- Job: the tilting frame of a two-axis table. It turns about X and carries the bearings of a cradle that turns about Y. Datum: the axes' crossing.
- Outer shafts: seats at x ±38, 10 mm spigots, 23.8 mm flanges, four M2 at radius 9.6, one 2.5 mm dowel each.
- Cradle: sweeps 33.3 mm radius about Y, within y ±32.
- Bearing housings at both Y ends: 33 mm pilot, seat at y ±42, four M2.5 at radius 18.6, one 3 mm pin at radius 19.4; motor or encoder beyond in 42 mm. Caps 50 mm across at y ±58, four M2 at radius 22.8; under each cap a 0.8 mm lead plate, held by three 2.8 mm tabs in the drum's rim.
- At the −Y end, 29.5 mm from Y and 35° above or below level: a 7 mm lock, an M6 × 0.75 trim screw, two 6 mm trim rods with 8 mm heads, each held from below by an M2.5 thumb screw at y −41.5.
- Four 1.5 mm leads run from the outer shafts to the Y ends.
- Everything stays within 66 mm of the crossing.
- Load: 100 N at y 63, held by a lock pin on the −X side at y 29.5, in a 5 mm bush bonded into the wall.
- Quantity: 100 a year.

Two pairs of seats, for the outer shafts and for the bearing housings, have to be in line and square to each other. Milling the frame and both drums from one 7075-T6 billet lets each pair be cut in line; the 10 mm shaft holes are one bore right through.

The frame is 78 × 88 mm and 25 mm high, round a 68 × 76 mm opening that clears the cradle by 0.7 mm. The side walls are 5 mm. If one wall took the whole 6.3 N m, the section through its shaft hole would see about 19 MPa.

Lead grooves 3 mm deep run along the side walls and into notches in the drums, leaving 2 mm of wall behind them, so no lead stands out into the gap.

Lock, trim screw and rods sit in four 10 mm barrels blended into the −Y drum. Being 15 mm long, they stop short of the 20 mm drum, which keeps the screw heads inside the sweep.

The model, in CadQuery:

```python
"""Middle frame."""

from math import atan2, cos, degrees, hypot, radians, sin, sqrt, tan
import cadquery as cq

PITCH = {2: 0.4, 2.5: 0.45, 3: 0.5, 4: 0.7}
LEAD_IN, M2_DEEP, DOWEL_D, DOWEL_DEEP = 0.3, 5, 2.5, 3  # each dowel stops on the flat floor of a blind hole
PRESS = -0.02
DRUM_D = 50
OUTER_X = 48
INNER_Y, INNER_LONG = 38, 20
DRUM_BORE, DRUM_PILOT, DRUM_FLOOR = 42, 33, 4  # both H7
DRUM_BLEND = 3
CAP_SCREW_R = 22.8
SPIGOT_H = 0.8
LINK_U = -9  # this frame's side, from the inner face of an outer drum; those drums stand at x ±48 on the fixed ring round this frame
FRAME_X, FRAME_Y, FRAME_H, FRAME_WALL = OUTER_X + LINK_U, 44, 25, 5
FRAME_R, FRAME_INNER_R = 6, 5.5
BARREL_R, BARREL_ANGLE, BARREL_D, BARREL_U, ROOT_ANGLE = 29.5, 35, 10, 15, 20
BARREL_X, BARREL_Z = BARREL_R * cos(radians(BARREL_ANGLE)), BARREL_R * sin(radians(BARREL_ANGLE))
TRIM_PLACE, ROD_PLACES = (BARREL_X, BARREL_Z), [(-BARREL_X, -BARREL_Z), (BARREL_X, -BARREL_Z)]
SCALLOP_R, SCALLOP_X = 14, 39.5
GROOVE_W, GROOVE_DEEP, GROOVE_Z, GROOVE_KNEE = 3, 3, -6, 20
SLOT_X, NOTCH_X, NOTCH_U = 21.5, 19.2, 15.5
SHAFT_SUNK = 1
SHAFT_SCREW_R = 9.6
SHAFT_U, SHAFT_RECESS_D, SHAFT_SPIGOT_D, SHAFT_SPIGOT_L = LINK_U - SHAFT_SUNK, 24.4, 10, 2
HOUSING_SCREW_R = 18.6
PIN_D, PIN_R = 3, 19.4  # it clocks a housing, and the encoder on it
PLATE_T = 0.8
TAB_W = 3
TAB_R = 21.7
PLATE_SUNK = SPIGOT_H + PLATE_T + 0.05  # the cap's spigot keeps its three tabs in their notches
LOCK_D = 7
LOCK_SLOT_W = 2
LOCK_SLOT_U = 13
LOCK_SLOT_R = (19, 26)
BUSH_HOLE_D = 5.3
FINE_D = 6
ROD_D = 6
ROD_HEAD_L = 4
THUMB_U = 3.5
ROD_TRAVEL = (13, 18)
ROD_CBORE_D = 8.2
ROD_CBORE_U = ROD_TRAVEL[0] - ROD_HEAD_L


def polar(radius, count, start=45):
    """Points at even steps on a circle."""
    return [(radius * cos(radians(start + 360 * k / count)), radius * sin(radians(start + 360 * k / count))) for k in range(count)]


def drum_plane(x, y):
    """A drum's own frame: on its inner face, Z outward along its axis, Y up."""
    return cq.Workplane(cq.Plane(origin=(x, y, 0), xDir=(-y, x, 0), normal=(x, y, 0)))


OUTER_MOTOR, OUTER_ENCODER = drum_plane(OUTER_X, 0), drum_plane(-OUTER_X, 0)
INNER_MOTOR, INNER_ENCODER = drum_plane(0, INNER_Y), drum_plane(0, -INNER_Y)
CAP_SCREWS = polar(CAP_SCREW_R, 4)
SHAFT_SCREWS = polar(SHAFT_SCREW_R, 4)
SHAFT_DOWEL, OUTER_LOCK, INNER_LOCK = polar(SHAFT_SCREW_R, 1, -80)[0], (-BARREL_R, 0), (-BARREL_X, BARREL_Z)
HOUSING_SCREWS, HOUSING_DOWEL, TABS = polar(HOUSING_SCREW_R, 4), (PIN_R, 0), polar(TAB_R, 3, 0)


def holes(body, plane, places, d, depth, mouth=0):
    """Holes that go down from a plane; mouth is the diameter of a 90 degree countersink."""
    spots = body.copyWorkplane(plane).pushPoints(places)
    return spots.cskHole(d, mouth, 90, depth) if mouth else spots.hole(d, depth)


def tapped(body, plane, places, d, depth):
    """Threads that end in their core holes, which are three pitches deeper as a rule."""
    body = holes(body, plane, places, d, depth)
    return holes(body, plane, places, d - PITCH[d], depth + 3 * PITCH[d])


def cut_slot(body, plane, start, end, wide, depth):
    """A slot that goes down from a plane; start and end are the centres of its round ends."""
    (x0, y0), (x1, y1) = start, end
    return (
        body.copyWorkplane(plane)
        .pushPoints([((x0 + x1) / 2, (y0 + y1) / 2)])
        .slot2D(hypot(x1 - x0, y1 - y0) + wide, wide, degrees(atan2(y1 - y0, x1 - x0)))
        .cutBlind(-depth)
    )


def upward(z):
    """A plane for holes that go up."""
    return cq.Workplane(cq.Plane(origin=(0, 0, z), xDir=(1, 0, 0), normal=(0, 0, -1)))


def inner_corners(body, x):
    """The re-entrant corners of an outline, at x to either side."""
    return body.edges("|Y").filter(lambda e: abs(abs(e.Center().x) - x) < 0.01)


def bore_drum(body, drum, long):
    """The bores and threads of a drum: pilot and floor for the bearing housing, stator seat, cap screws, notches for the lead plate."""
    rim, floor = drum.workplane(offset=long), drum.workplane(offset=DRUM_FLOOR)
    body = holes(body, rim, [(0, 0)], DRUM_BORE, long - DRUM_FLOOR, DRUM_BORE + 2 * LEAD_IN)
    body = holes(body, floor, [(0, 0)], DRUM_PILOT, DRUM_FLOOR, DRUM_PILOT + 2 * LEAD_IN)
    body = holes(body, floor, HOUSING_SCREWS, 2.5, DRUM_FLOOR)
    body = holes(body, floor, [HOUSING_DOWEL], PIN_D + PRESS, DOWEL_DEEP)
    body = tapped(body, rim, CAP_SCREWS, 2, M2_DEEP)
    for tab in TABS:
        body = cut_slot(body, rim, (0, 0), tab, TAB_W, PLATE_SUNK)
    return body


def seat_shaft(body, drum):
    """Recess, seat, threads and dowel hole for an outer shaft's flange, in this frame's side; drum is the outer drum that the shaft turns in."""
    seat = drum.workplane(offset=SHAFT_U)
    body = holes(body, drum.workplane(offset=LINK_U), [(0, 0)], SHAFT_RECESS_D, SHAFT_SUNK)
    body = holes(body, seat, [(0, 0)], SHAFT_SPIGOT_D, SHAFT_SPIGOT_L, SHAFT_SPIGOT_D + 2 * LEAD_IN)
    body = tapped(body, seat, SHAFT_SCREWS, 2, M2_DEEP)
    return holes(body, seat, [SHAFT_DOWEL], DOWEL_D + PRESS, DOWEL_DEEP)


def lock_slot(place):
    """The ends of the slot that takes a lock's lead into its drum."""
    return [(place[0] * radius / BARREL_R, place[1] * radius / BARREL_R) for radius in LOCK_SLOT_R]


frame = cq.Workplane("XY").box(2 * FRAME_X, 2 * FRAME_Y, FRAME_H).edges("|Z").fillet(FRAME_R)

# the motor drum's blends
end = (
    INNER_MOTOR.rect(DRUM_D + 2 * DRUM_BLEND, FRAME_H).extrude(FRAME_Y - INNER_Y)
    .union(INNER_MOTOR.circle(DRUM_D / 2).extrude(FRAME_Y - INNER_Y))
)
end = inner_corners(end, sqrt((DRUM_D / 2) ** 2 - (FRAME_H / 2) ** 2)).fillet(DRUM_BLEND + 0.1)

# four barrels round the encoder drum
barrels = (
    INNER_ENCODER.rect(2 * BARREL_X + BARREL_D, 2 * BARREL_Z + BARREL_D).extrude(BARREL_U)
    .edges("|Y").fillet(BARREL_D / 2)
    .cut(INNER_ENCODER.pushPoints([(-SCALLOP_X, 0), (SCALLOP_X, 0)]).circle(SCALLOP_R).extrude(BARREL_U))
    .union(INNER_ENCODER.circle(DRUM_D / 2).extrude(BARREL_U))
)
barrels = inner_corners(barrels, sqrt((DRUM_D / 2) ** 2 - (BARREL_Z + BARREL_D / 2) ** 2)).fillet(DRUM_BLEND + 0.1)

# their roots slope down to the frame, and blend into it
top_x, top_z = BARREL_X + BARREL_D / 2 * cos(radians(ROOT_ANGLE)), BARREL_Z + BARREL_D / 2 * sin(radians(ROOT_ANGLE))
foot_x = top_x + (top_z - FRAME_H / 2) * tan(radians(ROOT_ANGLE))
side_x = FRAME_X - FRAME_R + 0.5
upper = [
    (side_x, FRAME_H / 2), (foot_x, FRAME_H / 2), (top_x, top_z),
    (-top_x, top_z), (-foot_x, FRAME_H / 2), (-side_x, FRAME_H / 2),
]
roots = INNER_ENCODER.polyline(upper + [(-x, -z) for x, z in upper]).close().extrude(FRAME_Y - INNER_Y)
roots = inner_corners(roots, foot_x).fillet(DRUM_BLEND + 0.1)

frame = frame.union(end).union(barrels).union(roots)
for drum in (INNER_MOTOR, INNER_ENCODER):
    frame = frame.union(drum.circle(DRUM_D / 2).extrude(INNER_LONG))
frame = frame.cut(
    cq.Workplane("XY").box(2 * (FRAME_X - FRAME_WALL), 2 * INNER_Y, FRAME_H).edges("|Z").fillet(FRAME_INNER_R)
)

for drum in (INNER_MOTOR, INNER_ENCODER):
    frame = bore_drum(frame, drum, INNER_LONG)
ends = INNER_ENCODER.workplane(offset=BARREL_U)
frame = holes(frame, ends, [TRIM_PLACE], FINE_D, BARREL_U + 1)
frame = holes(frame, ends, ROD_PLACES, ROD_CBORE_D, BARREL_U - ROD_CBORE_U)
frame = holes(frame, INNER_ENCODER.workplane(offset=ROD_CBORE_U), ROD_PLACES, ROD_D, ROD_CBORE_U + 1, ROD_D + 2 * LEAD_IN)
frame = holes(frame, upward(-BARREL_Z - BARREL_D / 2), [(x, INNER_Y + THUMB_U) for x, z in ROD_PLACES], 2.5, BARREL_D / 2)
frame = holes(frame, ends, [INNER_LOCK], LOCK_D, BARREL_U + 1, LOCK_D + 2 * LEAD_IN)
frame = cut_slot(frame, INNER_ENCODER.workplane(offset=INNER_LONG), *lock_slot(INNER_LOCK), LOCK_SLOT_W, INNER_LONG - LOCK_SLOT_U)

for drum in (OUTER_MOTOR, OUTER_ENCODER):
    frame = seat_shaft(frame, drum)
    side = drum.workplane(offset=LINK_U)
    for way in (-1, 1):
        # cable grooves from the shaft round to both drums
        knee = (way * GROOVE_KNEE, GROOVE_Z)
        frame = cut_slot(frame, side, (0, 0), knee, GROOVE_W, GROOVE_DEEP)
        frame = cut_slot(frame, side, knee, (way * FRAME_Y, GROOVE_Z), GROOVE_W, GROOVE_DEEP)
        for start, floor in ((FRAME_Y + 0.5, SLOT_X), (INNER_Y + NOTCH_U, NOTCH_X)):
            near, far = start + GROOVE_W / 2, start + INNER_LONG - GROOVE_W / 2
            frame = cut_slot(frame, side, (way * near, GROOVE_Z), (way * far, GROOVE_Z), GROOVE_W, FRAME_X - floor)
frame = holes(frame, OUTER_MOTOR.workplane(offset=SHAFT_U), [(0, 0)], SHAFT_SPIGOT_D, 2 * FRAME_X)  # H7, for both shafts
frame = holes(frame, OUTER_ENCODER.workplane(offset=LINK_U), [OUTER_LOCK], BUSH_HOLE_D, FRAME_WALL + 1)

result = frame
```
